The conductor of an induction rotor must fill 28 slots in a steel core 165 mm long and 139.1 mm in diameter, and join them at both ends, 3,000 times a year. Each slot spans two rounds, 3.5 mm radius at 65 mm from the axis and 1.9 mm at 50.7 mm, and opens outward through a 1.2 mm slit; each end joint carries 2.25 times a bar's current and sits in a non-magnetic cup with a 131.0 mm bore, 7.5 mm deep from the core's face, round a shaft of up to 66.1 mm. It turns at up to 12,000 rpm near 200 °C, and the cups must grip it without play.

Casting the bars and rings in place avoids 56 joints a rotor. I die cast A380, which fills long, narrow slots more readily than pure aluminium. The trade-off is serious: about twice the resistance, so twice the slip and rotor heat at a given torque.

The bars take the slots' full section, about 103 mm², and end flush with the core. The end rings are 7 mm long with a bore of 70 mm, about 210 mm² in section. That is twice a bar, close to the ratio of the currents, so neither runs much hotter than the other. It also leaves 0.5 mm to the cup's floor and nearly 2 mm to the shaft.

The rings' outside is turned to 131.1 mm, 0.1 mm over the cup's bore, with a 1 mm chamfer to lead the cup on. Their bores keep the casting draft.

The model, in FreeCAD:

```python
"""Cage. Cast in the core; its end rings are then turned, and its bars' tops ground with the core."""

import FreeCAD as App
import Part
from FreeCAD import Vector

STATOR_L = 185
BORE_R = 70
END_PACKET = 10
CORE_L = STATOR_L - 2 * END_PACKET
GRIND = 0.15  # stock on ground faces
AIR_GAP, BARS, BAR_SLIT, BAR_TOP, BAR_FOOT = 0.45, 28, 1.2, (65, 3.5), (50.7, 1.9)  # a bar's two rounds: from the axis, radius
ROTOR_R = BORE_R - AIR_GAP
RING_R, RING_BORE_R, RING_L, RING_DRAFT, RING_SHRINK = 65.5, 35, 7, 0.4, 0.1
FLIP = App.Placement(Vector(0, 0, 0), App.Rotation(Vector(0, 1, 0), 180))


def turned(*profile):
    """A solid about Z from the corners (r, z) or (r, z, fillet) of its section."""
    points = [Vector(p[0], 0, p[1]) for p in profile]
    section = Part.Face(Part.makePolygon(points + points[:1]))
    solid = section.revolve(Vector(0, 0, 0), Vector(0, 0, 1), 360)
    for p in profile:
        if len(p) == 3:
            edges = [e for e in solid.Edges if isinstance(e.Curve, Part.Circle)
                     and abs(e.Curve.Radius - p[0]) < 1e-5 and abs(e.Curve.Center.z - p[1]) < 1e-5]
            solid = solid.makeFillet(p[2], edges)
    return solid


def rotor_bars(radius=ROTOR_R):
    (x1, r1), (x0, r0) = BAR_TOP, BAR_FOOT
    s = (r1 - r0) / (x1 - x0)
    c = (1 - s * s) ** 0.5
    h = BAR_SLIT / 2
    slit_x0 = x1 + (r1 * r1 - h * h) ** 0.5
    slit_x1 = (radius * radius - h * h) ** 0.5

    def top(side):
        return Vector(x1 - r1 * s, side * r1 * c, 0)

    def foot(side):
        return Vector(x0 - r0 * s, side * r0 * c, 0)

    bar = Part.Wire([
        Part.Arc(foot(1), Vector(x0 - r0, 0, 0), foot(-1)).toShape(),
        Part.makeLine(foot(-1), top(-1)),
        Part.Arc(top(-1), Vector(x1, -r1, 0), Vector(slit_x0, -h, 0)).toShape(),
        Part.makeLine(Vector(slit_x0, -h, 0), Vector(slit_x1, -h, 0)),
        Part.Arc(Vector(slit_x1, -h, 0), Vector(radius, 0, 0), Vector(slit_x1, h, 0)).toShape(),
        Part.makeLine(Vector(slit_x1, h, 0), Vector(slit_x0, h, 0)),
        Part.Arc(Vector(slit_x0, h, 0), Vector(x1, r1, 0), top(1)).toShape(),
        Part.makeLine(top(1), foot(1)),
    ])
    solid = Part.Face(bar).extrude(Vector(0, 0, CORE_L))
    return [solid.rotated(Vector(0, 0, 0), Vector(0, 0, 1), i * 360 / BARS) for i in range(BARS)]


as_cast = False

r = RING_R + RING_SHRINK / 2
rim = [(r + 2 * RING_DRAFT, 0), (r + RING_DRAFT, RING_L)] if as_cast else [(r, 0), (r, RING_L - 1), (r - 1, RING_L)]
ring = turned((RING_BORE_R, 0), *rim, (RING_BORE_R + 2 * RING_DRAFT, RING_L, 1.5))
bars = rotor_bars(ROTOR_R + GRIND * as_cast)
rings = [ring.transformed(FLIP.toMatrix()), ring.translated(Vector(0, 0, CORE_L))]

result = rings[0].multiFuse(bars + rings[1:]).removeSplitter()
Part.show(result)
```
